A UV detector's flow cell has a small silica window at each end. Design the plate that holds a window in; the same plate serves both ends.

On the cell's face, with the light beam as origin, the window sits in a recess 8.1 mm across and 4 mm deep. On top of it lies a rubber cushion, 7.6 mm outside and 4 mm inside. The whole stack is 0.6 mm too high when free, and pushes out with up to 100 N. Threaded M3 holes lie 8.5 mm left and right. A reference beam, up to 3 mm wide, passes 9 mm below. The face is 24 mm wide and free for 11 mm above the beam. Optical parts are stacked on the plate, so it must stay flat. Solvent may wet it. Quantity: 3,000 a year.

The plate bends between its two screws, 17 mm apart: 100 x 17 / 4 = 425 N mm. Across the two beam holes 15 mm of width remain, so 1.5 mm of sheet sees 425 / (15 x 1.5² / 6) = 76 MPa and bows by about 0.01 mm. Stainless 304 takes that easily and needs no coating against solvent.

It is a flat blank with four holes, so laser cutting finishes its shape; tumbling takes off the burrs that would keep it from lying flat.

The beam hole is 4 mm, like the cushion's, and holds the cushion's full ring. The reference hole is 3 mm. The screw holes are 3.4 mm. The outline is 24 mm wide like the face, and runs from 7 mm above the beam to 15 mm below, with 2 mm corners. It is symmetrical left to right, so either side may face the cell.

The model, in OpenSCAD:

```openscad
// Window plate.

$fn = 96;

CLEAR_M3 = 3.4;
SHEET = 1.5;
REFERENCE_DROP = 9;
PREAMP_HOLES = 17;

thick = SHEET;
beam = 4;
reference = 3;

width = 24;
bottom = -REFERENCE_DROP - 6;
top = 7;
corner = 2;

module outline() {
    translate([-width / 2 + corner, bottom + corner])
        offset(r = corner)
            square([width - 2 * corner, top - bottom - 2 * corner]);
}

linear_extrude(thick)
    difference() {
        outline();
        circle(d = beam);
        translate([0, -REFERENCE_DROP]) circle(d = reference);
        for (side = [1, -1])
            translate([side * PREAMP_HOLES / 2, 0]) circle(d = CLEAR_M3);
    }
```
